Five M3 screws hold a 0.26 kg cassette against a 3 mm laminate guard under a drone. We want a backing piece on the guard's outer face that shares the pull of the screw heads and stiffens the guard there.

Coordinates are in mm from the module's reference point, x right and y up. The screws are at (33, -89), (48, -89), (48, -79), (28, -63) and (51, -63). They are 12 mm long, and the cassette's threads are 8 mm deep. The cassette is 24 mm thick, and its middle lies near (10, -103). A part of the module begins at y = -50 and stays above it. Another screw head, 5.7 mm across, is at (66, -117). The guard's right edge slopes from x = 78 at y = -54 to x = 70 at y = -146; do not overhang it by more than 1 mm. Landings reach 10 g. Quantity: 60 a year.

At 10 g the cassette bears down with 26 N, across the screws and 32 mm to the left of their middle. With that twist the worst screw takes about 18 N sideways. The cassette's middle also stands 12 mm off the guard; tipping about the lowest screws, 26 mm further down, it pulls the two top heads with about 6 N each. Both loads are small for M3, so stiffness round the heads matters more than strength. A second 3 mm layer of phenolic laminate doubles the guard locally, and leaves the 12 mm screws 6 mm of thread in the cassette.

The outline is a four-sided patch round all five screws, with 4 mm corners. Its top edge at y = -54 keeps 4 mm from the module. Its lower edge passes more than 5 mm above the neighbouring screw head, so that screw can be undone with the patch in place. The right side follows the guard's edge to within 1 mm.

It is drilled and routed from sheet. The screw holes are 3.4 mm. A free 5 mm hole lies near the lower right corner.

CAD program (build123d, mm):

```python
"""Payload bracket."""

from collections import namedtuple
from build123d import *

PITCH = {3: 0.5, 4: 0.7, 5: 0.8, 6: 1.0, 12: 1.5}
CLEAR = {3: 3.4, 4: 4.5, 6: 6.6}
PLATE = 3
SHROUD_TOP = -54
SHROUD_RIGHT = (70, 78)
PLATE_OUTLINE = [(13, SHROUD_TOP), (20, -102), (74, -110), (SHROUD_RIGHT[1], SHROUD_TOP)]
CASSETTE_BOLTS = [(33, -89), (48, -89), (48, -79), (28, -63), (51, -63)]
Bore = namedtuple("Bore", "at along d depth thread blind", defaults=(False, False))
DOWN = (0, 0, -1)


def through(points, d, thick, thread=False):
    return [Bore((x, y, thick), DOWN, d, thick, thread) for x, y in points]


def drill(holes):
    for d, depth, blind in dict.fromkeys((hole.d, hole.depth, hole.blind) for hole in holes):
        with Locations(*[Plane(hole.at, z_dir=hole.along) for hole in holes if (hole.d, hole.depth, hole.blind) == (d, depth, blind)]):
            Cylinder(d / 2, depth, align=BASED, mode=Mode.SUBTRACT)
            if blind:
                Cylinder((d - PITCH[d]) / 2, depth + 3 * PITCH[d], align=BASED, mode=Mode.SUBTRACT)


def outline(corners, plane=Plane.XY):
    """A face through corners (x, y) or (x, y, radius)."""
    with BuildSketch() as sketch:
        Polygon(*[c[:2] for c in corners], align=None)
        for c in corners:
            if len(c) > 2:
                fillet(sketch.vertices().sort_by_distance((*c[:2], 0))[0], c[2])
    face = sketch.face()
    return plane * (face if face.normal_at().Z > 0 else -face)


BASED = (Align.CENTER, Align.CENTER, Align.MIN)
CASSETTE_HOLES = through(CASSETTE_BOLTS, CLEAR[3], PLATE)
BRACKET_PLATE_HOLES = CASSETTE_HOLES + through([(66, -101)], 5, PLATE)

with BuildPart() as part:
    extrude(outline([(*c, 4) for c in PLATE_OUTLINE]), PLATE)
    drill(BRACKET_PLATE_HOLES)

result = part.part
```
